The right door of a toy car is drawn open by a link that grips a 6 mm ball, and a fitting is needed to hold that ball inside the door. Sizes are x back from the front axle, height, and distance out from the car's middle: the ball's centre is at x 157.3, height 41, 47.3 out, on a stud whose 2.6 x 6 mm thread begins 5.8 mm further out. The door offers a flat pad 58 out, with a hole for a 2.6 x 12 mm screw at x 157.3, height 23, whose head seats 61.2 out, and a 2.1 mm hole 1.2 deep at x 150.5, height 22; the pad ends at height 29, and by the ball the door's inner face is about 62 out; the link pulls along the car with up to 4 N before it gives way, and 100,000 fittings are needed a year.

Eighteen millimetres separate the ball from the only screw, so the pull tries to turn the fitting: 4 x 18 = 72 N mm. A 2 mm peg in the door's small hole, 6.9 mm from the screw, stops that with about 10 N, or 3 MPa in shear. One screw is then enough.

The body is a flat ABS strip 1.8 mm thick that joins peg, screw and ball. It stands 0.8 mm clear of the door's pad and touches it only on round faces at the screw and the peg, so a slightly warped strip doesn't rock.

Behind the screw a 5.4 mm boss runs 10 mm inward from the pad. The screw reaches 8.8 mm into it and stays covered. At the ball a second boss stands out on both faces of the strip, which gives the stud a hole 6.6 mm deep for its 6 mm thread and puts its seat at the right distance. All bosses and holes run the same way, so the mould needs no slides.

CAD program (CadQuery, mm):

```python
"""Right door lever, mirrored from the left one. X runs back from the front axle, Y is height, and Z is minus the distance out from the car's middle."""

import math
import cadquery as cq

DRAFT = 1  # degrees, on bosses, ribs and walls
SLOPE = math.tan(math.radians(DRAFT))
PILOT = 2.08
BOSS = 5.4
CORE = math.tan(math.radians(0.6))  # draft of core pins
SILL_SCREW = (157.3, 23)
SILL_PAD = -58
LEVER_PEG = (150.5, 22)
ARM_Y = 38
ARM_T = 3.5
BALL_OUT = 5.8
DOOR_BOSS = 10
DOOR_BALL = (SILL_SCREW[0], -(ARM_Y + ARM_T + BALL_OUT), 41)


def rod(x, y, z0, z1, d):
    return cq.Workplane("XY", origin=(x, y, min(z0, z1))).circle(d / 2).extrude(abs(z1 - z0))


def cone(x, y, z0, z1, d, slope=SLOPE):
    """A drafted boss or core: d across at its tip z1, wider toward z0."""
    height = abs(z1 - z0)
    return cq.Workplane(obj=cq.Solid.makeCone(d / 2 + slope * height, d / 2, height, cq.Vector(x, y, z0), cq.Vector(0, 0, z1 - z0)))


def strap(z, *circles):
    """The outline at z of a band stretched round circles (x, y, r), given anticlockwise."""
    ways = []
    for (x0, y0, r0), (x1, y1, r1) in zip(circles, circles[1:] + circles[:1]):
        ways.append(math.atan2(y1 - y0, x1 - x0) - math.acos((r0 - r1) / math.hypot(x1 - x0, y1 - y0)))
    rim = lambda c, a: (c[0] + c[2] * math.cos(a), c[1] + c[2] * math.sin(a))
    outline = cq.Workplane("XY", origin=(0, 0, z)).moveTo(*rim(circles[0], ways[-1]))
    for k, circle in enumerate(circles):
        a, b = ways[k - 1], ways[k]
        outline = outline.threePointArc(rim(circle, a + (b - a) % math.tau / 2), rim(circle, b))
        if k < len(circles) - 1:
            outline = outline.lineTo(*rim(circles[k + 1], b))
    return outline.close()


def hole(x, y, z0, z1, d):
    """A cored hole, d across at its mouth z0."""
    return cone(x, y, z0, z1, d - 2 * CORE * abs(z1 - z0), CORE)


def make_door_lever():
    face, post = SILL_PAD, DOOR_BALL[1] - BALL_OUT
    ball = DOOR_BALL[::2]
    return (
        strap(face + 0.8, (*LEVER_PEG, 2.6), (*SILL_SCREW, 3.2), (*ball, 3.2))
        .extrude(1.8)
        .union(cone(*SILL_SCREW, face + 0.8, face + DOOR_BOSS, BOSS))
        .union(rod(*SILL_SCREW, face + 0.8, face, BOSS + 0.6))
        .union(cone(*ball, face + 0.8, post, BOSS))
        .union(rod(*ball, face + 0.8, post - 6.6, BOSS))
        .union(rod(*LEVER_PEG, face + 0.8, face, 4))
        .union(rod(*LEVER_PEG, face, face - 1.1, 2))
        .cut(hole(*SILL_SCREW, face, face + DOOR_BOSS, PILOT))
        .cut(hole(*ball, post, post - 6.6, PILOT))
    )


result = make_door_lever()
```
